- Six a year are needed, one for each servo of an overhead massage robot.
- It hangs a servo by its end from a flat plate; the shaft is level, 38.5 mm below the servo's end.
- Servo: 32 mm from front to back and 24.6 mm wide. M2 holes in its front and rear end tabs lie 8 mm either side of the middle and 2.5 mm below its end; nuts sit inside the tabs.
- Side tabs widen the servo to 32 mm, but leave 22 mm free between the front and rear ones.
- From 6 mm below the servo's end, raised covers stand out 2 mm in front and 3 mm behind; the saddle must stay above them.
- Plate: M3 inserts 16.5 mm either side of the servo's middle, in a seat 1 mm deep.
- A rod pulls or pushes with 38 N at the bottom of a straight stroke, 14 mm in front of the servo.
- One servo must come off without disturbing the others.

To free one servo alone, the plate screws must be reachable from below with the servo in place. Two ears therefore stand out past the body's sides, above the 22 mm space between its side tabs. They are 11 mm wide, and their countersunk M3 screws face down.

The base is 5 mm thick. Two lips, 3 mm thick and 5.5 mm high, grip the servo front and back with 0.2 mm of total play. M2 screws pass through the lips into the nuts in the servo's tabs. Their head recesses are 1 mm deep, leave 2 mm of lip and open downward.

PETG is printed solid, seat down and lips up, so nothing needs support. The lips' mouth is bevelled 0.4 mm to guide the servo in.

CAD program (CadQuery, mm):

```python
"""Servo saddle. Two lips take the servo's end tabs; two ears lie above the gap between its side tabs.
Drawn as it hangs: z = 0 is the face in the plate's seat, and the servo's end is at z = -5."""

import cadquery as cq

M2_CLEAR = 2.3
M3_CLEAR = 3.4
M3_SINK = 6.8
LEAD_IN = 0.4
SERVO_D = 32
SERVO_TAIL = 38.5
SERVO_END_X, SERVO_END_Y = 8, 36
SADDLE_W, SADDLE_T, SADDLE_CORNER = 23, 5, 3
SADDLE_LIP_T, SADDLE_LIP_H, SADDLE_HEAD_SUNK, SADDLE_PLAY = 3, 5.5, 1, 0.2
SADDLE_L = SERVO_D + SADDLE_PLAY + 2 * SADDLE_LIP_T
SADDLE_EAR_X, SADDLE_EAR_W, SADDLE_SCREW_SUNK = 16.5, 11, 1  # screwed on from below, so that any servo comes off alone

gap, foot, hole_z = SERVO_D + SADDLE_PLAY, -SADDLE_T - SADDLE_LIP_H, -SADDLE_T - SERVO_TAIL + SERVO_END_Y

ears = cq.Workplane("XY").slot2D(2 * SADDLE_EAR_X + SADDLE_EAR_W, SADDLE_EAR_W).extrude(foot)
saddle = (
    cq.Workplane("XY")
    .rect(SADDLE_W, SADDLE_L)
    .extrude(foot)
    .edges("|Z")
    .fillet(SADDLE_CORNER)
    .union(ears)
    .faces(">Z")
    .edges()
    .chamfer(LEAD_IN)
)

jaw = [(gap / 2 + LEAD_IN, foot), (gap / 2, foot + LEAD_IN), (gap / 2, -SADDLE_T)]
saddle = saddle.cut(
    cq.Workplane("YZ")
    .polyline(jaw + [(-y, z) for y, z in reversed(jaw)])
    .close()
    .extrude(SADDLE_L, both=True)
)
saddle = saddle.cut(
    cq.Workplane("XZ")
    .pushPoints([(-SERVO_END_X, hole_z), (SERVO_END_X, hole_z)])
    .circle(M2_CLEAR / 2)
    .extrude(SADDLE_L, both=True)
)

# recesses for the screws' heads, open downward
for s in (-1, 1):
    saddle = saddle.cut(
        cq.Workplane("XZ")
        .workplane(offset=s * SADDLE_L / 2)
        .pushPoints([(-SERVO_END_X, hole_z - 2), (SERVO_END_X, hole_z - 2)])
        .slot2D(4 + 4.4, 4.4, 90)
        .extrude(-s * SADDLE_HEAD_SUNK)
    )

screws = [(-SADDLE_EAR_X, 0), (SADDLE_EAR_X, 0)]
from_below = cq.Workplane(
    cq.Plane(origin=(0, 0, SADDLE_SCREW_SUNK - SADDLE_T), xDir=(1, 0, 0), normal=(0, 0, -1))
)
saddle = saddle.cut(from_below.pushPoints(screws).circle(M3_SINK / 2).extrude(SADDLE_SCREW_SUNK))
saddle = saddle.copyWorkplane(from_below).pushPoints(screws).cskHole(M3_CLEAR, M3_SINK, 90)

result = saddle
```
